- Supports the free front end of a crawler's lift screw, out in the open on the deck.
- Datum: the deck's top, under the screw's front end; y points back along the screw.
- Screw: axis 9 mm above the deck; journal 7.96 mm in diameter, from y 0 to 18, stainless, 60 rpm. Its thrust is taken at the far end.
- Deck: aluminium, with M4 threads at x ±11.5, y 5.
- The moving nut comes forward to y 19.8, and cables pass 21 mm above the deck.
- Worst load: 470 N upward, if the arm jams while it is being lowered.
- Wet and gritty, with no regular greasing.
- 60 a year.

A bearing out in sewage should have nothing to seal or seize, so the block is its own plain bearing: brass C360 under a stainless journal. The 8 mm bore covers 12 mm of the journal, so 470 N gives 470 / (8 x 12) = 4.9 MPa, modest for brass at 60 rpm.

It is milled as one constant section, an upside-down T, 14 mm long. It starts 2 mm ahead of the screw's end and stops 7.8 mm short of the nut. The post is 12.5 mm wide and 15 mm high, under the cables, with 2 mm of brass over the bore.

The load pulls upward, so the feet have to hold it. They are 4.5 mm thick. Each screw holds 235 N at 5.25 mm from the post, which bends the foot with about 26 MPa. The bore is open at both ends, so grit can leave.

The part in OpenSCAD (millimetres):

```openscad
// Front block. The lead screw's front bearing; origin under the middle of its front face.

$fn = 96;

CLEAR_4 = 4.5;
DECK_TOP = 44;
BLOCK_LENGTH = 14;
BLOCK_HALF = 16;
BLOCK_BASE = 4.5;
BLOCK_POST = 12.5;
BLOCK_HEIGHT = 15;
BLOCK_SCREW_X = 11.5;
SCREW_Z = 53;
FRONT_JOURNAL = 8;

post_round = 1.5;
lead = 0.3;
eps = 0.01;

module block_profile() {
    translate([-BLOCK_HALF, 0])
        square([2 * BLOCK_HALF, BLOCK_BASE]);
    offset(r = post_round) offset(delta = -post_round)
        translate([-BLOCK_POST / 2, 0])
            square([BLOCK_POST, BLOCK_HEIGHT]);
}

// The journal's bore, along z from its mouth; lead chamfers the mouth.
module journal_bore() {
    translate([0, 0, -eps])
        cylinder(h = BLOCK_LENGTH + 2 * eps, d = FRONT_JOURNAL);
    translate([0, 0, -eps])
        cylinder(h = lead + eps, r1 = FRONT_JOURNAL / 2 + lead + eps, r2 = FRONT_JOURNAL / 2);
}

difference() {
    translate([0, BLOCK_LENGTH, 0])
        rotate([90, 0, 0])
            linear_extrude(BLOCK_LENGTH)
                block_profile();

    translate([0, BLOCK_LENGTH, SCREW_Z - DECK_TOP])
        rotate([90, 0, 0])
            journal_bore();

    for (side = [1, -1])
        translate([side * BLOCK_SCREW_X, BLOCK_LENGTH / 2, -eps])
            cylinder(h = BLOCK_BASE + 2 * eps, d = CLEAR_4);
}
```
